- Rotor of a hydraulic disc brake, one at each wheel of a small electric kart.
- Wheel hub (datum: its axis and flat face): six M5 threads on a 44 mm circle. A 32 mm bearing lies in the middle and must stay clear.
- Caliper: slot 3.4 mm wide; takes a rotor up to 149 mm in diameter. The pads press at about 64 mm radius.
- Brake torque: up to 52 N m.
- Heat: about 1.4 kJ in one stop from 24 km/h.
- Stands outdoors between sessions, often wet.
- Quantity: 200 a year.

Wet storage and pad wear point to a stainless steel that hardens. I use 420, laser-cut, hardened to about 40 HRC and ground on both faces.

At 2.8 mm thick it leaves 0.3 mm on each side in the caliper's slot. The 145 mm diameter leaves 2 mm at the edge. The 33 mm bore clears the bearing.

Six windows, set between the screws, take out about 65 g. The spokes between them are 13 mm wide and carry only 52 N m / 41 mm / 6 = 211 N each. Outside the windows a ring about 20 mm wide remains for the pads. Two rows of 18 holes, 5 mm in diameter, let water and dust escape.

The disc weighs about 250 g, so one stop warms it by 1,400 J / (0.25 kg × 460 J/kg K) = 12 K. It needs no vents or thicker section.

The part in build123d (millimetres):

```python
"""Brake disc."""

from math import cos, radians, sin
from build123d import *

CLEAR = {3: 3.4, 4: 4.5, 5: 5.5, 6: 6.6, 8: 9}


def polar(r, angle):
    return r * cos(radians(angle)), r * sin(radians(angle))


def circle_of(diameter, count, first=0):
    return [polar(diameter / 2, first + 360 * k / count) for k in range(count)]


DISC_D = 145
DISC_T = 2.8
DISC_BORE = 33
DISC_SCREWS = circle_of(44, 6)  # six-bolt disc standard: M5 on 44

with BuildPart() as part:
    with BuildSketch():
        Circle(DISC_D / 2)
        Circle(DISC_BORE / 2, mode=Mode.SUBTRACT)
        with Locations(*DISC_SCREWS):
            Circle(CLEAR[5] / 2, mode=Mode.SUBTRACT)
        with PolarLocations(41, 6, 30):
            SlotOverall(30, 20, rotation=70, mode=Mode.SUBTRACT)
        with Locations(*circle_of(124, 18), *circle_of(132, 18, 10)):
            Circle(2.5, mode=Mode.SUBTRACT)
    extrude(amount=DISC_T)

result = part.part
```
